- Pedestal between a machine's floor plate and the flange under its slewing ring. Cables and an air hose run inside.
- Datum: slew axis and floor. The floor plate's top is at 15.9 mm, the flange's underside at 262 mm.
- The flange is 624 mm across. M16 threads run right through it on a 564 mm circle and must stay open below.
- At 180° a junction box 140 mm wide covers heights 115 to 210 mm. A 14 mm cable, a 10 mm cable and an 8 mm hose enter from it at about 160 mm.
- At 270° a hand must reach the lines, centred 140 mm high. A cover 170 mm across closes that opening.
- Loads: 15 kN down, 2.7 kN m of slewing torque at peak, and about 0.7 kN m of tipping when two trees of 30 kg are held out on one side, 1.18 m from the axis.
- Splash and sand outside. 40 a year.

The loads are small for a ring this size. A wall of 9.5 mm sees 15,000 / (π × 590 × 9.5) = 0.9 MPa from the weight and about 0.5 MPa of shear from the torque. The tipping adds 700,000 / (π × 295² × 9.5) = 0.3 MPa. That wall gives good fillet welds at both ends and enough depth for M5 threads.

I roll it from S235 plate to 600 mm outside. The inside is then 581 mm, and the outer edge of the M16 threads lies at 580. That leaves 0.5 mm a side, but a rolled drum can be a millimetre or two out of round, so a plain wall could cover the edge of some threads. Its inner top edge therefore has a 3 mm chamfer, ground after rolling and before the flange is welded on, which widens the gap there to 3.5 mm a side. The 6.5 mm of wall left under the flange is ample for stresses this low. Outside, 12 mm of flange is left for the weld.

The openings are laser-cut in the flat: 64 mm for the lines and 130 mm for the hand, which leaves the 170 mm cover a 20 mm lap. Two M5 threads for the cover, 14.5° to each side, are tapped after rolling, because rolling would distort them. The seam lies at 90°, opposite the hand opening and well away from both holes, with a 1 mm root gap for the weld.

The part in build123d (millimetres):

```python
"""Drum."""

import math
from build123d import *

PLATE_10 = 9.53
PLATE_16 = 15.88
PLATE_19 = 19.05
SEAT_DEPTH = 1  # milled off the flange's top, where the slewing ring sits
FACED_19 = PLATE_19 - SEAT_DEPTH
DRUM_R, BASE_TOP = 300, 280
DRUM_GAP = 0.2  # root gap of the seam at the back, in degrees
DRUM_CHAMFER = 3  # on the inner top edge, keeps the flange's threads open
ACCESS_Z = 140
ACCESS_HOLE = 130
ACCESS_SCREW_ANGLE = 14.5
DRUM_PORT_Z, DRUM_PORT = 160, 64
DRUM_TOP = BASE_TOP - FACED_19
UP = (0, 0, 1)
OUT = (1, 0, 0)
LEFT = (0, 1, 0)
BELOW = (Align.CENTER, Align.CENTER, Align.MAX)


def spot(x, y, z, way=UP):
    return Location(Plane((x, y, z), z_dir=way))


def pair(pitch, middle=0):
    return (middle - pitch / 2, middle + pitch / 2)


def polar(r, angle):
    return (r * math.cos(math.radians(angle)), r * math.sin(math.radians(angle)))


def bore(places, d, depth):
    with Locations(*places):
        Cylinder(d / 2, depth, align=BELOW, mode=Mode.SUBTRACT)


def upright(x, y, z):
    """A frame on a face that looks along +x: its x to the left (+y), its y up."""
    return Location(Plane((x, y, z), x_dir=LEFT, z_dir=OUT))


ACCESS_SPOTS = [Rot(0, 0, 270 + a) * spot(DRUM_R, 0, ACCESS_Z, OUT) for a in pair(2 * ACCESS_SCREW_ANGLE)]


def rolled_round(bearing, z, d, middle):
    """What a circle of the flat becomes in a sheet that is rolled to the radius middle."""
    rim = [polar(d / 2, a) for a in range(0, 360, 15)]
    with BuildPart() as plug:
        for r in (DRUM_R - 40, DRUM_R + 10):
            with BuildSketch(Plane(Rot(0, 0, bearing) * upright(r, 0, z))):
                with BuildLine():
                    Spline(*[(r * math.tan(u / middle), v) for u, v in rim], periodic=True)
                make_face()
        loft(ruled=True)
    return plug.part


with BuildPart() as drum:
    with BuildSketch(Plane.XZ.rotated((0, 0, 90 + DRUM_GAP / 2))):
        with Locations((DRUM_R, PLATE_16)):
            Rectangle(PLATE_10, DRUM_TOP - PLATE_16, align=(Align.MAX, Align.MIN))
    revolve(axis=Axis.Z, revolution_arc=360 - DRUM_GAP)
    with Locations((0, 0, DRUM_TOP)):
        Cone(DRUM_R - PLATE_10, DRUM_R - PLATE_10 + DRUM_CHAMFER, DRUM_CHAMFER, align=BELOW, mode=Mode.SUBTRACT)
    add(rolled_round(270, ACCESS_Z, ACCESS_HOLE, DRUM_R - PLATE_10 / 2), mode=Mode.SUBTRACT)
    add(rolled_round(180, DRUM_PORT_Z, DRUM_PORT, DRUM_R - PLATE_10 / 2), mode=Mode.SUBTRACT)
    bore(ACCESS_SPOTS, 5, PLATE_10 + 1)

result = drum.part
```
